Base housing of a benchtop engraver: it carries the deck, holds the controls and encloses mains electronics. 200 a year.

Datum: middle of the deck's front edge, underside; y back, z up, mm.
- Deck 400 x 450: M5 at x ±183, y 20 and 170; M6 bolts from below at x ±166 and ±188, y 328 and 402; cable hole 20 at x 167, y 424.
- Drive parts hang within x ±127, y 74 to 429.
- Removable bottom panel: underside z −70, nine M3 threads at z −63.5: front x −176, 0 and 176, each side y 120 and 428, rear x ±178. The machine's four feet are screwed under it at x ±178, y −32 and 428.
- Front, within 70 of the deck: stop switch (hole 22.3, disc 60) and keypad 195 x 56 (plug 34.8 x 5.7), readable standing.
- Right wall: 50 mm fan, y 361, z −30, holes 40 apart.
- Rear: inlet 48 x 28 at x −150, z −30, screws 58 apart; USB at x 70, z −57 to −44; air outlet.
- Load 400 N; must be earthed.

The shell has to be a stand, an enclosure and a control panel, so I make it from one 1.5 mm DC01 blank, laser-cut and folded five times. At 200 a year that needs no tool. Steel also takes pressed-in nuts and an earth stud.

The front slopes at 47° and reaches 53 mm ahead of the deck. That gives a face about 78 mm long, enough for the 60 mm disc and the 56 mm keypad, and leaves a 13 mm upright lip for the panel screws.

A 300 x 401 mm opening in the top clears the hanging drive. The 50 mm borders beside it carry the deck close to the side walls. The keypad's slot is 38 x 8 mm, so its plug passes ready-made.

Six slots, each 4.4 mm wide, let air in at the fan, and six more let it out at the rear. The powder coat is masked at the earth point.

The part in CadQuery (millimetres):

```python
"""Console shell. Origin: the middle of the deck's front edge, on the shell's top."""

import math
import cadquery as cq

SIDES = (-1, 1)
CLEAR = {3: 3.4, 4: 4.5, 5: 5.5, 6: 6.6, 8: 9.0}
CLINCH = {3: (4.2, 6.3, 1.5), 4: (5.4, 7.9, 2), 5: (6.4, 8.7, 2)}  # self-clinching nuts: hole, body, height
SHEET, BEND_R = 1.5, 1.5
FOLD = SHEET + BEND_R
BASE_W, BASE_D = 400, 450
FOOT_H, DECK_Z = 8, 78
CONSOLE_REACH, CONSOLE_SLOPE = 53, 47
CONSOLE_DROP = CONSOLE_REACH * math.tan(math.radians(CONSOLE_SLOPE))
WALL_X = BASE_W / 2 - SHEET
PANEL_SCREW_Z = 6.5
DECK_SCREWS = [(s * 183, y) for s in SIDES for y in (20, 170)]
FEET_X, FEET_Y = 178, (-32, 428)
PANEL_SCREWS = {"front": (-176, 0, 176), "sides": (120, FEET_Y[1]),
                "rear": (-FEET_X, FEET_X)}  # two lie beside each rear foot
STOP_X = -158
STOP_HOLE = 22.3
KEYPAD_X = 80
KEYPAD_DOWN = 41
CONSOLE_MID = 39
KEYPAD_SLOT = (38, 8)
REAR_Z, INLET_X, INLET_PITCH, VENT_X = 48, -150, 58, -65  # rear wall
FAN_Y, FAN_PITCH = 361, 40  # in the right wall, blowing in over the stepper drivers
VENT_SLOTS = [(7 * (k - 2.5), length) for k, length in enumerate((22, 36, 42, 42, 36, 22))]
REAR_SCREWS = [(INLET_X + s * INLET_PITCH / 2, REAR_Z) for s in SIDES]
FAN_SCREWS = [(FAN_Y + u * FAN_PITCH / 2, REAR_Z + v * FAN_PITCH / 2) for u in SIDES for v in SIDES]
EARTH_REAR = (-105, 45)
BOARD_AT = (115, 377)
BOARD_T = 1.6
STANDOFF = 12
BOARD_Z = FOOT_H + STANDOFF
PLUGS = {"USB": (-45, 62)}
GAP_X = 153
UPRIGHT_Y = 313
UPRIGHT_BOLTS = [(x, y) for x in (13, 35) for y in (15, 89)]
LOOM_HOLE = (14, 111)
LOOM_D = 20


def folded(line):
    """The section of a bent sheet that lies on the left of line, with every bend to the left."""
    points = [cq.Vector(*p) for p in line]
    ways = [(b - a).normalized() for a, b in zip(points, points[1:])]
    near, far = [], []
    for k, point in enumerate(points):
        a, b = ways[max(k - 1, 0)], ways[min(k, len(ways) - 1)]
        across = cq.Vector(-a.y - b.y, a.x + b.x) * (SHEET / (1 + a.dot(b)))
        bend = 0 < k < len(ways)
        near.append((point.x, point.y, FOLD if bend else 0))
        far.append((point.x + across.x, point.y + across.y, BEND_R if bend else 0))
    corners = near + far[::-1]
    sketch = cq.Sketch().polygon([(u, v) for u, v, r in corners + corners[:1]])
    for u, v, r in corners:
        if r:
            sketch = sketch.reset().vertices(cq.selectors.NearestToPointSelector((u, v, 0))).fillet(r)
    return sketch.reset()


half, height, flat = BASE_W / 2, DECK_Z - FOOT_H, BASE_W / 2 - FOLD
slope = math.radians(CONSOLE_SLOPE)
knee = FOLD * math.tan(slope / 2)
section = folded([(BASE_D, -height), (BASE_D, 0), (0, 0), (-CONSOLE_REACH, -CONSOLE_DROP), (-CONSOLE_REACH, -height)])
ends = (knee + 2, BASE_D - FOLD - 2)

# Workplanes from which a cut of one sheet's thickness goes through the wall
deck = cq.Workplane("XY", origin=(0, 0, -SHEET))
front = cq.Workplane("XZ", origin=(0, SHEET - CONSOLE_REACH, 0))
rear = cq.Workplane("XZ", origin=(0, BASE_D, 0))
right = cq.Workplane("YZ", origin=(WALL_X, 0, 0))
# The sloping console, from the deck's front edge
console = cq.Workplane(cq.Plane(origin=(0, 0, 0), xDir=(1, 0, 0), normal=(0, -math.sin(slope), math.cos(slope))))
relief = [console.plane.toWorldCoords((0, -7, out)).toTuple()[1:] for out in (1, -2.5)]

# Deck, console, front and rear
shell = cq.Workplane("YZ", origin=(0.2 - WALL_X, 0, 0)).placeSketch(section).extrude(2 * WALL_X - 0.4)
for s in SIDES:
    shell = shell.cut(
        cq.Workplane("YZ", origin=(s * flat, 0, 0))
        .polyline([relief[0], (0, 2), (BASE_D + 1, 2), (BASE_D + 1, -5), (0, -5), relief[1]]).close()
        .extrude(s * FOLD)
    )

# Side walls, folded down from the deck
shell = shell.union(
    cq.Workplane("XZ", origin=(0, ends[1], 0))
    .placeSketch(folded([(half, -FOLD - 2), (half, 0), (-half, 0), (-half, -FOLD - 2)]))
    .extrude(ends[1] - ends[0])
)
for s in SIDES:
    shell = shell.union(
        cq.Workplane("YZ", origin=(s * WALL_X, 0, 0))
        .polyline([(-5 / math.tan(slope), -5), (-CONSOLE_REACH, -CONSOLE_DROP),
                   (-CONSOLE_REACH, -height), (BASE_D, -height), (BASE_D, -5)]).close()
        .extrude(s * SHEET)
        .edges("|X").edges("<Y").edges(">Z").fillet(3)
    )

# Deck openings
shell = (
    shell
    .cut(deck.moveTo(0, (35 + BASE_D - 14) / 2).rect(300, BASE_D - 14 - 35).extrude(SHEET).edges("|Z").fillet(10))
    .cut(deck.pushPoints(DECK_SCREWS).circle(CLINCH[5][0] / 2).extrude(SHEET))
    .cut(deck.pushPoints([(s * (GAP_X + x), UPRIGHT_Y + y) for s in SIDES for x, y in UPRIGHT_BOLTS])
         .circle(7 / 2).extrude(SHEET))
    .cut(deck.moveTo(GAP_X + LOOM_HOLE[0], UPRIGHT_Y + LOOM_HOLE[1]).circle((LOOM_D + 4) / 2).extrude(SHEET))
)

# Bottom panel's screws
screw_z = PANEL_SCREW_Z - height
shell = (
    shell
    .cut(front.pushPoints([(x, screw_z) for x in PANEL_SCREWS["front"]]).circle(CLEAR[3] / 2).extrude(SHEET))
    .cut(rear.pushPoints([(x, screw_z) for x in PANEL_SCREWS["rear"]]).circle(CLEAR[3] / 2).extrude(SHEET))
)
for x in (-half, WALL_X):
    shell = shell.cut(
        cq.Workplane("YZ", origin=(x, 0, 0))
        .pushPoints([(y, screw_z) for y in PANEL_SCREWS["sides"]]).circle(CLEAR[3] / 2).extrude(SHEET)
    )

# Console openings
shell = (
    shell
    .cut(console.moveTo(STOP_X, -CONSOLE_MID).circle(STOP_HOLE / 2).extrude(2, both=True))
    .cut(console.moveTo(KEYPAD_X, -KEYPAD_DOWN).rect(*KEYPAD_SLOT).extrude(2, both=True))  # the keypad's tail
)

# Rear and right wall openings
level = REAR_Z - DECK_Z
shell = shell.cut(rear.moveTo(INLET_X, level).rect(48.4, 28.4).extrude(SHEET).edges("|Y").fillet(1))  # IEC C14 module
for u, length in VENT_SLOTS:  # air in and out
    shell = (
        shell
        .cut(right.moveTo(FAN_Y + u, level).rect(4.4, length).extrude(SHEET).edges("|X").fillet(2))
        .cut(rear.moveTo(VENT_X + u, level).rect(4.4, length).extrude(SHEET).edges("|Y").fillet(2))
    )
usb_x, usb_z = BOARD_AT[0] + PLUGS["USB"][0], BOARD_Z + BOARD_T - DECK_Z
shell = (
    shell
    .cut(rear.moveTo(usb_x, usb_z + 5.75).rect(15, 13.5).extrude(SHEET).edges("|Y").fillet(1))  # USB B
    .cut(rear.pushPoints([(x, z - DECK_Z) for x, z in REAR_SCREWS]).circle(CLINCH[3][0] / 2).extrude(SHEET))
    .cut(right.pushPoints([(y, z - DECK_Z) for y, z in FAN_SCREWS]).circle(CLEAR[3] / 2).extrude(SHEET))
    .cut(rear.moveTo(EARTH_REAR[0], EARTH_REAR[1] - DECK_Z).circle(4 / 2).extrude(SHEET))
)

result = shell
```
